On the front of a fuse carrier, two live M3 screw heads sit at the bottom of round recesses. Each needs a permanent insulating cover that finishes just below the handle's face.

From the recess floor: the washer is 7 mm across and 0.5 mm thick, and the head on it is 5.6 mm across and ends 2.9 mm up. The face is 10 mm up. The recess is 10 mm across and parallel over its top 2.8 mm, then narrows by 1 degree a side toward the floor.

At 690 V we want 10 mm of creepage from the washer to the face, without relying on any adhesive. The cover is fitted once, from the front, and never removed. Order quantity is 200,000 a year.

I make it a cup, not a solid plug, so that the wall stays even and the screw head has room inside. It is injection moulded in flame-retardant PA6.

The cup is 9.8 mm tall and stands on the recess floor, 0.2 mm below the face. Its 7.4 mm bore clears the washer. Any surface path must run under the wall and up the outside: about 1.3 + 9.8 = 11.1 mm. The closed end is 1.4 mm thick.

A band round the top is 10.1 mm across, a 0.1 mm press fit in the parallel mouth. Below the band the wall is 0.1 mm clear of the recess on each side and follows its taper, which leaves room for glue and gives the part its draft. A short cone under the band eases it in.

The model, in build123d:

```python
"""Red disc."""

from math import radians, tan
from build123d import *

DRAFT = 0.6
POCKET_DRAFT = 1
DISC_D, CAP_SUNK, CAP_EDGE_R = 10, 0.2, 0.3
DISC_DEPTH = 10
HEAD_ROOM_D, CAP_WALL, CAP_GAP, BAND_H, BAND_GRIP = 7.4, 1.4, 0.1, 2.8, 0.1


def lean(height, angle=DRAFT):
    return height * tan(radians(angle))


recess_d = DISC_D
depth = DISC_DEPTH
bore = HEAD_ROOM_D

top, band_z = depth - CAP_SUNK, depth - BAND_H
band_r, body_r, room_h = (recess_d + BAND_GRIP) / 2, recess_d / 2 - CAP_GAP, top - CAP_WALL
with BuildPart() as cup:
    with BuildSketch(Plane.XZ) as section:
        Polygon((bore / 2, 0), (body_r - lean(band_z, POCKET_DRAFT), 0), (body_r, band_z),
                (band_r, band_z + CAP_EDGE_R), (band_r, top), (0, top), (0, room_h),
                (bore / 2 - lean(room_h), room_h), align=None)
        fillet([row.sort_by(Axis.X)[-1] for row in section.vertices().group_by(Axis.Y)[-2:]], CAP_EDGE_R)
    revolve(axis=Axis.Z)

result = cup.part
```
